- Closes the skin side of a forearm orthosis's hollow support; carries its latch teeth and two electrode contacts.
- Datum: x to the elbow, y into the arm, z up. Skin side: cylinder, radius 64, touching (0, 7.2, 43), yawed −2.3°, rising 4°.
- The shell is open from the wrist bridge to x 172. From x 68 its sealing land lies 2.6 under the skin side.
- Shell bosses for 2 mm thread-forming screws (x/z): −8/47, 62/26, 76/52, 104/56.8, 147/55, 157/35, 154/10, 126/9, 90/19.
- Hinge pin Ø3.95 at 7/52, end at y 5.5, tapped M2.
- An arm turns on this pin and rises out of the shell past the cover, whose top edge stays within z 59 from x −2 to 22, then within a line rising to z 63 at x 66.
- Toothed plate, 4 thick, back at y 1.3, loaded with 67 N. Round the hinge at radius 31: M2.5 threads at −25° and −2°, Ø3 holes at −36° and 9°.
- Contacts Ø6.5: 134 and 23 along the cylinder, 20° and 7° down round it.
- Pad on the cell, 28 x 18, at 86.2/38, face at y 0.5.
- Sweat and rinsing; 2,000 a year.

One piece has to be lid, latch anchor and contact carrier, so I mould it in glass-filled polyamide. The wall is 1.6 mm, which leaves 1 mm over the land for a soft seal.

The screw heads sink into wells below the skin side, on 1.2 mm floors. The toothed plate rests on two bosses, and two moulded pegs of 2.95 mm locate it. Even if one peg took all 67 N, its shear would be 67 / 6.8 mm² = 10 MPa. A curved web ties pegs and bosses together.

A boss takes the hinge pin's end in a 4 mm bore, 2.1 mm deep. A countersunk screw draws the cover onto the pin, so the pin is held at this end too.

Two ribs, 14 mm apart, squeeze the cell's pad by 0.3 mm, and leads can pass between them. The contact seats stand square to the cylinder, so the electrodes lie flat on it.

The part in CadQuery (millimetres):

```python
"""Flexor cover."""

import math
import cadquery as cq


def polar(radius, angle):
    return radius * math.cos(math.radians(angle)), radius * math.sin(math.radians(angle))


def frame(origin, yaw=0, pitch=0, roll=0):
    zero = cq.Vector(0, 0, 0)
    return (cq.Location(cq.Vector(origin)) * cq.Location(zero, cq.Vector(0, 0, 1), yaw)
            * cq.Location(zero, cq.Vector(0, 1, 0), -pitch) * cq.Location(zero, cq.Vector(1, 0, 0), roll))


def at(place, *point):
    return cq.Vector((place * cq.Location(cq.Vector(*point))).toTuple()[0])


LINING = 1.6  # covers on the skin side
DRAFT, CHAMFER = 1, 0.3
BOND = 0.05  # glue line
SCREW_HEAD_D = 3.8
SCREW_HEAD_H = 1.7
CLEAR_D = 2.2
BOSS_D = 4.4
WELL_D = 4.4
PAD_D = 7
FLOOR = 1.2
SUNK_HEAD_D = 4.48
TROUGH, TROUGH_R = frame((0, 7.2, 43), -2.3, 4, -90), 64
BLADE = [  # top edge x, z; upper wall y, z; ledge y, z; bottom edge x, z
    (0.5, 61, -8.8, 51, -8.9, 42, -7, 27), (8, 62, -9, 52, -9.2, 44, 7, 21), (22, 64, -9, 51, -9.3, 45, 24, 19),
    (38, 64, -8.5, 49, -10, 47, 40, 17), (52, 65, -8.5, 50, -11.5, 47, 54, 16), (63, 65, -8.5, 51, -12.5, 47, 65, 15),
    (70, 60, -6.5, 52, -13, 47, 74, 14), (82, 61, -6.5, 52, -14, 47, 86, 12), (97, 63, -6.5, 53, -15, 47, 100, 10),
    (106, 64, -6.5, 59, -15.5, 46, 111, 6), (116, 65, -6.5, 61, -15.5, 47, 121, 1), (130, 67, -6.5, 62.5, -15.5, 48.5, 135, 0),
    (144, 67, -6.5, 63, -15, 49, 148, 0), (154, 60, -6, 56, -11.5, 44, 156, 1), (163, 47, -3.5, 43, -6, 35, 163, 3),
    (169, 33, 2, 31, 1, 25, 168, 6), (172, 22, 13, 21, 12, 17, 171, 9), (172, 19, 24, 18, 23.5, 16, 172, 12)]
LIP_Y = 27  # the shell curls no further under the forearm than this
RIB = 1.4
COVER_SCREWS = [(-8, 47), (62, 26), (76, 52), (104, 56.8), (147, 55), (157, 35), (154, 10), (126, 9), (90, 19)]  # x, z
THENAR = frame((-78, 36, 46), -12, -44)
SPIRAL = [  # edge nearer the elbow, edge nearer the fingers, thickness
    (at(THENAR, 4, -13, 0), at(THENAR, -4, -13, 0), 2.6), (at(THENAR, 12, -11, 0), at(THENAR, -12, -11, 0), 4.5),
    (at(THENAR, 11, 0, 0), at(THENAR, -13, 0, 0), 4.5), (at(THENAR, 9, 15, -2.5), at(THENAR, -12, 15, 0), 4.5),
    ((-70, 69, 37), (-89, 70, 53), 4.5), ((-69, 87, 37.5), (-90, 85, 54), 5.5), ((-61, 98, 41), (-79, 92, 59), 6.5),
    ((-48, 99, 50), (-65, 89, 65), 7), ((-37, 93, 61), (-54, 80, 71), 7), ((-28, 81, 69), (-48, 68, 73), 6.5),
    ((-21, 66, 73), (-44, 55, 76), 6.5), ((-18, 48, 75), (-42, 42, 77), 6.5), ((-15, 31, 74), (-39, 26, 73), 7.5),
    ((-12, 19, 70), (-37, 15, 65), 8), ((-7, 12, 65), (-29, 10, 52), 11.5), ((-2, 11, 62), (-18, 9, 39), 15.5)]
SPIRAL_CROWN = [(0.05, 0), (-0.01, 0.2), (0.02, 0.56), (0.12, 0.83), (0.22, 0.94), (0.3, 0.99), (0.39, 1.02), (0.47, 1.03),
                (0.56, 1.02), (0.76, 0.96), (0.96, 0.66), (1.02, 0.22), (0.95, 0)]  # across, and up as a share of the thickness
COVER_ROW = 14
HINGE, ARM_PITCH = cq.Vector(7, 0, 52), 12
ARM = frame(HINGE, 0, ARM_PITCH)
MID_Y = -1.2  # plane of the latch
BRACKET_W = 8
HINGE_D = 3.95
BUSH_FLANGE = 0.5
SIDE_PLAY = 0.1
PIN_BORE = HINGE_D + 0.05
PIN_SEAT = 2.1
SLOT_Y = MID_Y - BRACKET_W / 2 - BUSH_FLANGE - SIDE_PLAY
PIN_BOSS_Y, PIN_SCREW_Y = 2 * MID_Y - SLOT_Y, 7.15
COVER_TOP = [(-2, 59), (22, 59), (66, 63), (100, 66)]
SECTOR_T = 4
SECTOR_SHIFT = 0.5
SECTOR_Y, SECTOR_FIX_R, SECTOR_SCREWS, SECTOR_DOWELS = MID_Y + SECTOR_T / 2 + SECTOR_SHIFT, 31, (-37, -14), (-48, -3)
SECTOR_THREAD = 2.5
SECTOR_HEAD_D = 5
SECTOR_SEAT_Y = 3.3
DOWEL_D = 3
ELECTRODES = [(134, 20), (23, 7)]  # along the trough, and the angle around it
SNAP_FLANGE_D = 8
SNAP_FLANGE = 0.6
SNAP_SOCKET_D = 6.5
SNAP_BOSS_D = 9.6
SNAP_LEDGE = 2.3
CELL, CELL_SIZE = cq.Vector(86.2, -3.5, 38), (30, 5, 20)
CELL_PAD = (28, 18, 1.5)
CELL_PAD_SQUEEZE = 0.3
CELL_STOPS = 14


def curve(points):
    """A smooth curve that follows its control points: a uniform cubic B-spline, drawn through its knots."""
    last = len(points) - 3
    knots = []
    for i in range(last + 1):
        a, b, c, d = max(i - 2, 0), max(i - 1, 0), min(i + 1, last), min(i + 2, last)
        left = points[i] + (points[i + 1] - points[i]) * ((i - a) / (c - a))
        right = points[i + 1] + (points[i + 2] - points[i + 1]) * ((i - b) / (d - b))
        knots.append(left + (right - left) * ((i - b) / (c - b)))
    tangents = [(points[1] - points[0]) * 3, (points[-1] - points[-2]) * 3]
    return cq.Edge.makeSpline(knots, tangents=tangents, parameters=[float(i) for i in range(last + 1)], scale=False)


def blend(rows, t):
    """The control points of the section at row number t, which may lie between two rows."""
    rows = [[a * 2 - b for a, b in zip(rows[0], rows[1])], *rows, [a * 2 - b for a, b in zip(rows[-1], rows[-2])]]
    k = min(int(t), len(rows) - 4)
    t -= k
    w = ((1 - t) ** 3, 3 * t**3 - 6 * t * t + 4, -3 * t**3 + 3 * t * t + 3 * t + 1, t**3)
    return [(a * w[0] + b * w[1] + c * w[2] + d * w[3]) * (1 / 6) for a, b, c, d in zip(*rows[k:k + 4])]


def flattened(points):
    normal = (points[-1] - points[0]).cross(points[len(points) // 2] - points[0]).normalized()
    return [p - normal * (p - points[0]).dot(normal) for p in points]


def arched(points):
    return cq.Wire.assembleEdges([curve(points), cq.Edge.makeLine(points[-1], points[0])])


def flow(rows, first, last, per_row=2):
    """A solid lofted through a span of the rows."""
    count = max(round((last - first) * per_row), 16)
    cuts = [blend(rows, first + (last - first) * k / count) for k in range(count + 1)]
    return cq.Solid.makeLoft([arched(points) for points in (flattened(cuts[0]), *cuts[1:-1], flattened(cuts[-1]))])


def heading(points, k):
    """The direction of a chain of points at its point k."""
    steps = zip(points[max(k - 1, 0):k + 1], points[max(k, 1):k + 2])
    return sum(((b - a).normalized() for a, b in steps), cq.Vector(0, 0, 0)).normalized()


def sleeve(radius, low, high):
    """The layer from low to high over a hollow cylinder that touches z = 0 along the x axis."""
    plane = cq.Workplane("YZ", origin=(-150, 0, 0))
    wedge = plane.polyline([(0, radius), (-2 * radius, 0.6 * radius), (-2 * radius, -radius),
                            (2 * radius, -radius), (2 * radius, 0.6 * radius)]).close().extrude(400)
    return plane.center(0, radius).circle(max(radius - low, radius - high)).circle(min(radius - low, radius - high)).extrude(400).intersect(wedge)


def pin(place, diameter, low, high, draft=0):
    """A round boss or hole along z of a place. It has its diameter at high, and widens toward low by the draft."""
    length = abs(high - low)
    if draft:
        solid = cq.Solid.makeCone(diameter / 2 + length * math.tan(math.radians(draft)), diameter / 2, length)
    else:
        solid = cq.Solid.makeCylinder(diameter / 2, length)
    return solid.moved(place * frame((0, 0, low), roll=0 if high > low else 180))


def across(x, z, y=0):
    """A place in the flexor support whose z points to the forearm."""
    return frame((x, y, z), roll=-90)


def side_prism(points, low, high):
    """A polygon of x, z drawn out from y = low to high."""
    return cq.Workplane("XZ", origin=(0, low, 0)).polyline(points).close().extrude(low - high)


def trough_y(x, z):
    """The y of the flexor support's skin side."""
    axis = cq.Plane(TROUGH).xDir
    p, e = (v - axis * v.dot(axis) for v in (cq.Vector(x, 0, z) - at(TROUGH, 0, 0, TROUGH_R), cq.Vector(0, 1, 0)))
    return (-p.dot(e) - math.sqrt(p.dot(e) ** 2 - e.dot(e) * (p.dot(p) - TROUGH_R ** 2))) / e.dot(e)


def blade_row(top_x, top_z, wall_y, wall_z, ledge_y, ledge_z, foot_x, foot_z):
    """Across the flexor support: top edge, shoulder, upper wall, ledge, belly, keel."""
    top_y = max(trough_y(top_x, top_z) + 0.6, wall_y + 2)
    foot_y = max(min(trough_y(foot_x, foot_z + 2) + 0.6, LIP_Y), wall_y + 3)
    size, drop, reach = min(1, (top_z - foot_z) / 30), ledge_z - foot_z, foot_y - ledge_y
    shoulder = cq.Vector(wall_y + 0.6 * size, top_z - 0.6 * size)
    wall, ledge = cq.Vector(wall_y, wall_z), cq.Vector(ledge_y, ledge_z)
    points = [cq.Vector(top_y, top_z), cq.Vector((top_y + wall_y) / 2, top_z - 0.25 * size), shoulder, shoulder * 0.3 + wall * 0.7, wall,
              wall * 0.8 + ledge * 0.2, wall * 0.15 + ledge * 0.85, ledge,
              *(ledge + cq.Vector(reach * u, -drop * v) for u, v in ((0.002, 0.07), (0.03, 0.4), (0.24, 0.8), (0.68, 0.96), (1, 1)))]
    return [cq.Vector(foot_x + (top_x - foot_x) * (p.y - foot_z) / (top_z - foot_z), p.x, p.y) for p in points]


def spiral_rows():
    """The crown of the spiral, set out across and outward at each of its rows."""
    middles = [(cq.Vector(a) + cq.Vector(b)) * 0.5 for a, b, _ in SPIRAL] + [cq.Vector(-1.5, 9, 44)]
    rows = []
    for k, (a, b, thick) in enumerate(SPIRAL):
        a, b = cq.Vector(a), cq.Vector(b)
        way = (b - a).normalized()
        out = way.cross(heading(middles, k)).normalized()
        rows.append([a + (b - a) * s + out * (thick * t) for s, t in SPIRAL_CROWN])
    return rows


def electrode_place(x, angle):
    """On the skin side of the shell at the electrode's screw, z toward the forearm."""
    return TROUGH * frame((x, 0, TROUGH_R), roll=angle) * frame((0, 0, -TROUGH_R))


def cover_seat(x, z):
    """The y under the head of a cover screw, which lies wholly under the skin side."""
    return round(min(trough_y(x, z + k * SCREW_HEAD_D / 2) for k in (-1, 1)) - SCREW_HEAD_H, 1)


def in_latch(y):
    """The plane of the latch's flat pieces: its origin is on the hinge, and its x and y are the datum's x and z, turned up by 12°."""
    return ARM * frame((0, y, 0), roll=90)


def turned(profile):
    points = [(0, profile[0][1]), *profile, (0, profile[-1][1])]
    return cq.Workplane("XZ").polyline(points).close().revolve(360, (0, 0, 0), (0, 1, 0)).val()


def web_outline(plane, gap=0):
    """The arc between the dowels, grown by a gap on all sides."""
    inner, outer = SECTOR_FIX_R - RIB / 2 - gap, SECTOR_FIX_R + RIB / 2 + gap
    start, end = SECTOR_DOWELS
    middle = (start + end) / 2
    turn_in, turn_out = (math.degrees(math.asin(gap / r)) for r in (inner, outer))
    return (plane.moveTo(*polar(inner, start - turn_in))
            .lineTo(*polar(outer, start - turn_out))
            .threePointArc(polar(outer, middle), polar(outer, end + turn_out))
            .lineTo(*polar(inner, end + turn_in))
            .threePointArc(polar(inner, middle), polar(inner, start - turn_in))
            .close())


BODY_ROWS = spiral_rows() + [blade_row(*row) for row in BLADE]
SECTOR_SPOTS, DOWEL_SPOTS = ([at(in_latch(0), *polar(SECTOR_FIX_R, angle), 0) for angle in angles] for angles in (SECTOR_SCREWS, SECTOR_DOWELS))
CELL_BED = CELL_SIZE[1] / 2 + CELL_PAD[2] - CELL_PAD_SQUEEZE  # from the cell's middle to the ribs on each side
FOOT_TOP, *_, FOOT_BOTTOM = blend(BODY_ROWS, COVER_ROW)
COVER_END = [FOOT_TOP + (FOOT_BOTTOM - FOOT_TOP) * share for share in (-0.3, 1.3)]


def cover_outline(gap=0):
    """Where the flexor support is open to its cover: all that lies on the elbow side of the spiral's foot."""
    a, b = ((p.x + gap, p.z - gap) for p in COVER_END)
    return side_prism([(b[0], -10), b, a, (a[0], 90), (200, 90), (200, -10)], -30, 60)


def make_flexor_cover():
    cover = cq.Workplane(obj=flow(BODY_ROWS, 0.5, len(BODY_ROWS) - 1))
    cover = cover.intersect(sleeve(TROUGH_R, -LINING, 0).val().moved(TROUGH))
    cover = cover.intersect(cover_outline(0.1)).cut(side_prism([*COVER_TOP, (100, 80), (-2, 80)], -20, 20))

    for x, z in COVER_SCREWS:
        cover = cover.union(pin(across(x, z), PAD_D, 30, cover_seat(x, z) - FLOOR - 0.6, 0.5))
    for p in SECTOR_SPOTS:
        cover = cover.union(pin(across(p.x, p.z), SECTOR_HEAD_D + 3, 30, SECTOR_Y, DRAFT))
    for p in DOWEL_SPOTS:
        end = SECTOR_Y - SECTOR_T / 2
        cover = cover.union(pin(across(p.x, p.z), DOWEL_D - 0.05, 30, end))
        cover = cover.union(pin(across(p.x, p.z), DOWEL_D - 0.8, end, end - 1, 20))

    # a web ties the dowels to the bosses
    spread = 10 * math.tan(math.radians(DRAFT))
    web = web_outline(cq.Workplane(cq.Plane(in_latch(SECTOR_Y))))
    cover = cover.union(web_outline(web.workplane(offset=-10), spread).loft())

    # two ribs press the cell's pad; the leads pass between them
    length, width = CELL_PAD[0] - 4, RIB - 0.2
    for side in (-1, 1):
        rib = (cq.Workplane(cq.Plane(across(CELL.x, CELL.z + side * CELL_STOPS / 2, CELL.y + CELL_BED)))
               .rect(length, width)
               .workplane(offset=10)
               .rect(length + 2 * spread, width + 2 * spread)
               .loft())
        cover = cover.union(rib)

    cover = cover.union(pin(across(HINGE.x, HINGE.z), 9, 30, PIN_BOSS_Y, DRAFT))
    for x, angle in ELECTRODES:
        place = electrode_place(x, angle)
        spot = at(place, 0, 0, -SNAP_LEDGE)
        boss = pin(across(spot.x, spot.z), SNAP_BOSS_D + 0.6, 30, spot.y - 3, DRAFT)
        cover = cover.union(boss.cut(pin(place, 20, -12, -SNAP_LEDGE)))

    cover = cover.cut(sleeve(TROUGH_R, 0, 45).val().moved(TROUGH))
    for x, z in COVER_SCREWS:
        seat = cover_seat(x, z)
        cover = (cover.cut(pin(across(x, z), WELL_D, 40, seat, DRAFT))
                 .cut(pin(across(x, z), CLEAR_D, -9, 30))
                 .cut(pin(across(x, z), BOSS_D + 0.3, -9, seat - FLOOR)))
    for p in SECTOR_SPOTS:
        cover = (cover.cut(pin(across(p.x, p.z), SECTOR_HEAD_D + 0.4, 20, SECTOR_SEAT_Y, DRAFT))
                 .cut(pin(across(p.x, p.z), SECTOR_THREAD + 0.3, 0, 5)))

    pin_seat = turned([(PIN_BORE / 2 + CHAMFER, 0), (PIN_BORE / 2, CHAMFER), (PIN_BORE / 2, PIN_SEAT)])
    cover = cover.cut(pin_seat.moved(across(HINGE.x, HINGE.z, PIN_BOSS_Y)))
    pin_screw = turned([(CLEAR_D / 2, -3), (CLEAR_D / 2, (CLEAR_D - SUNK_HEAD_D) / 2), (SUNK_HEAD_D / 2 + 0.1, 0.1), (SUNK_HEAD_D / 2 + 0.2, 4)])
    cover = cover.cut(pin_screw.moved(across(HINGE.x, HINGE.z, PIN_SCREW_Y)))

    # the bore for a snap socket, and the recess for the stud's flange
    for x, angle in ELECTRODES:
        place = electrode_place(x, angle)
        cover = (cover.cut(pin(place, SNAP_SOCKET_D + 2 * BOND, -8, 0))
                 .cut(pin(place, SNAP_FLANGE_D + 0.2, 2, -SNAP_FLANGE - 0.1, 22)))
    return cover


result = make_flexor_cover()
```
